Design the front frame of a console's folding lid. Datum: the centre of its face; z into the lid, y towards the hinges.

- Outline: flush with the 513 x 260 mm base. Lid depth: at most 26 mm.
- Screen: 398 x 233 mm, with a centred 382 x 215 mm picture that must show whole. Its supports stand at a 437 x 210 mm pitch.
- Back cover: a pan 510.1 x 257.1 mm outside, sitting within the frame. Its nuts are at z = 12: M4 at x = ±207.5 in front and ±25.5 at the rear, M3 at y = ±95 on both sides.
- Hinges: at x = 0 and ±232 on the rear side, each with two M4 screws 25 mm apart at z = 9, into further nuts in the cover. Each puts in 1.0 N m.
- Rubber stops: at (±247, -120.5).
- Cable: 4.5 mm, plugs already fitted, leaving the rear at x = 200, z = 11.5 through an 8 mm grommet.
- 2,000 a year.

A frame with a large opening needs depth at its edges, so I fold it from one sheet: 1 mm DC01 steel with four 22 mm walls, laser cut, bent and powder coated. The long walls lap the short ones at the corners, with bend reliefs left open.

The window is 394 x 221 mm. It shows the picture with 6 mm to spare at each side and 3 mm above and below, and still covers the screen's edge by 2 and 6 mm.

Two bent pans never match hole for hole. The M4 holes are therefore 5.2 mm and the M3 holes 4 mm, and the threads stay in the cover. Holes of 4.2 mm in the face take clinched standoffs for the screen and clinch nuts for the stops.

The plugs won't pass an 8 mm hole. A 5.5 mm slot opens that hole to the wall's free edge, and the cable is laid in sideways. The grommet is slit on that side, since the plugs won't pass it either.

CAD program (CadQuery, mm):

```python
"""Bezel."""

import cadquery as cq

WIDTH, DEPTH, BASE_H = 513, 260, 36
LID_H = 22
SHEET = 1
BEND_R = 1
RELIEF = 2.5
SEAM = 0.2
M3_FLOAT, M4_FLOAT = 4, 5.2  # wide holes where one bent pan is screwed to another
STANDOFF_D = 4.2
WINDOW_W, WINDOW_H = 394, 221
SCREEN_PITCH = (437, 210)
BUMPER_H = 12
BUMPER_INSET = 9.5
EDGE_SCREW_Y = 95  # on the short sides, where they close the lid's box against twisting
LID_SCREW_TOP_X, LID_SCREW_LOW_X, LID_SCREW_Z = 207.5, 25.5, 12
HINGE_X = (-232, 0, 232)
HINGE_RISE = 4.5
HINGE_REACH = 16.5
HINGE_PITCH = 25
CABLE_D, CABLE_LID_X = 4.5, 200
CABLE_LID_Z = 11.5
GROMMET_HOLE = 8
UP = (True, True, False)

FRONT = cq.Plane.named("XZ", (0, -DEPTH / 2, 0))
REAR = cq.Plane.named("XZ", (0, DEPTH / 2, 0))
LEFT = cq.Plane.named("YZ", (-WIDTH / 2, 0, 0))
RIGHT = cq.Plane.named("YZ", (WIDTH / 2, 0, 0))
HINGE_HOLES = [x + side * HINGE_PITCH / 2 for x in HINGE_X for side in (-1, 1)]
LID_HINGES = [(x, HINGE_RISE + HINGE_REACH - BUMPER_H) for x in HINGE_HOLES]
LID_SCREWS_TOP = [(side * LID_SCREW_TOP_X, LID_SCREW_Z) for side in (-1, 1)]
LID_SCREWS_LOW = [(side * LID_SCREW_LOW_X, LID_SCREW_Z) for side in (-1, 1)]
EDGE_SCREWS = [(end * EDGE_SCREW_Y, LID_SCREW_Z) for end in (-1, 1)]
LID_GROMMET = (CABLE_LID_X, CABLE_LID_Z)
BUMPERS = [(side * (WIDTH / 2 - BUMPER_INSET), BUMPER_INSET - DEPTH / 2) for side in (-1, 1)]


def pierce(d, wall, points):
    """Holes through a wall of sheet."""
    return cq.Workplane(wall).pushPoints(points).circle(d / 2).extrude(3 * SHEET, both=True)


def cable_slot(wall, point, way):
    """A grommet's hole, open to the wall's edge (way 1: downward), so that the cable is laid in with both its plugs on."""
    x, z = point
    slot = (
        cq.Workplane(wall)
        .center(x, z - way * BASE_H / 2)
        .rect(CABLE_D + 1, BASE_H)
        .extrude(3 * SHEET, both=True)
    )
    return pierce(GROMMET_HOLE, wall, [point]).union(slot)


def pan(width, depth, height, closed, sheet=SHEET, radius=BEND_R, relief=RELIEF):
    """A sheet with four walls folded up; at closed corners the long walls lap the short ones, and a bend relief stays open"""
    inside = (
        cq.Workplane("XY", origin=(0, 0, sheet))
        .box(width - 2 * sheet, depth - 2 * sheet, height, centered=UP)
        .faces("<Z").edges().fillet(radius)
    )
    corners = (
        cq.Workplane("XY")
        .rarray(width, depth, 2, 2)
        .box(2 * relief, 2 * relief, relief if closed else height, centered=UP)
    )
    seams = (
        cq.Workplane("XY")
        .rarray(width, depth - 2 * sheet - SEAM, 2, 2)
        .box(2 * relief, SEAM, height, centered=UP)
    )
    return (
        cq.Workplane("XY")
        .box(width, depth, height, centered=UP)
        .faces("<Z").edges().fillet(radius + sheet)
        .cut(inside)
        .cut(corners)
        .cut(seams)
    )


window = cq.Workplane("XY").box(WINDOW_W, WINDOW_H, SHEET, centered=UP).edges("|Z").fillet(0.5)
standoffs = cq.Workplane("XY").rarray(*SCREEN_PITCH, 2, 2).circle(STANDOFF_D / 2).extrude(SHEET)
bumpers = cq.Workplane("XY").pushPoints(BUMPERS).circle(STANDOFF_D / 2).extrude(SHEET)

bezel = (
    pan(WIDTH, DEPTH, LID_H, closed=True)
    .cut(window)
    .cut(standoffs)
    .cut(bumpers)
    .cut(pierce(M4_FLOAT, FRONT, LID_SCREWS_TOP))
    .cut(pierce(M4_FLOAT, REAR, LID_SCREWS_LOW + LID_HINGES))
    .cut(pierce(M3_FLOAT, LEFT, EDGE_SCREWS))
    .cut(pierce(M3_FLOAT, RIGHT, EDGE_SCREWS))
    .cut(cable_slot(REAR, LID_GROMMET, -1))
)

result = bezel
```
